Background: a joint shaft turns in two taper roller bearings whose inner rings are clamped by one slotted nut. The nut must be fully tight, yet the bearings must end up without play or drag.

1. The shaft is 30 mm in diameter at both bearings. Each seat runs on for 3 mm into the gap; between them the shaft is 29 mm.
2. Measured from the joint's pin, the facing ends of the inner rings lie at 72 and 116 mm. These ends are 35.8 mm in outside diameter.
3. A fixed sleeve with a 46 mm bore surrounds the gap, which is filled with grease.
4. The end load reaches 22 kN, with the bearings' own thrust included. Allow for 25 kN of clamping, so that the rings stay tight.
5. The bearing setting is corrected at assembly.
6. Quantity: 180 a year.

A solid ring between the inner rings lets the nut be pulled tight while the ring's length sets the bearings. It is turned to 45 mm, and is faced to its final length at assembly, nominally 44 mm. A ring turned to 44 mm would have no stock for that: facing only shortens it, while the bearings' normal tolerances (overall width up to 0.2 mm over, inner ring up to 0.12 mm under) can call for 2 × 0.32 = 0.64 mm more than 44. The 1 mm of stock covers this with 0.36 mm to spare.

The bore is 30.2 mm. It slides over the shaft and is centred by the 3 mm of seat at each end. The outside is 35 mm, just inside the 35.8 mm faces of the inner rings, so it stays clear of rollers and cages. Grease has 5.5 mm all round, up to the fixed sleeve.

Facing takes the chamfers off the far end, so they are cut again there afterwards. With 0.3 mm chamfers, the end faces measure π/4 × (34.4² − 30.8²) = 184 mm². At 25 kN they see 136 MPa, well below the yield of S355. The ring is turned and blackened; it neither slides nor rolls, so it needs no hardening.

CAD program (CadQuery, mm):

```python
"""Upper cone spacer. z = 0 is its end nearer the joint's pin, 72 mm from the pin; z runs along the shaft, away from the pin."""

import cadquery as cq

# taper roller bearing 32006 to ISO 355
BORE = 30
CONE = 17

NEAR_FACE = 50
NEAR_CONE = 55
FAR_SET = 7
FACING_STOCK = 1  # on the length of a cone spacer, at its far end

# upper joint
LENGTH = 90
SPACER_D = 35

far_face = NEAR_FACE + LENGTH
far_cone = far_face - FAR_SET


def cone_spacer(bore, cone, od, span):
    """It is turned with stock and faced to length at assembly, so that the tight nut leaves the bearings without play; span is over both cones."""
    return (
        cq.Workplane("XY")
        .circle(od / 2)
        .circle((bore + 0.2) / 2)
        .extrude(span - 2 * cone + FACING_STOCK)
        .edges("%CIRCLE")
        .chamfer(0.3)
    )


result = cone_spacer(BORE, CONE, SPACER_D, far_cone - NEAR_CONE)
```
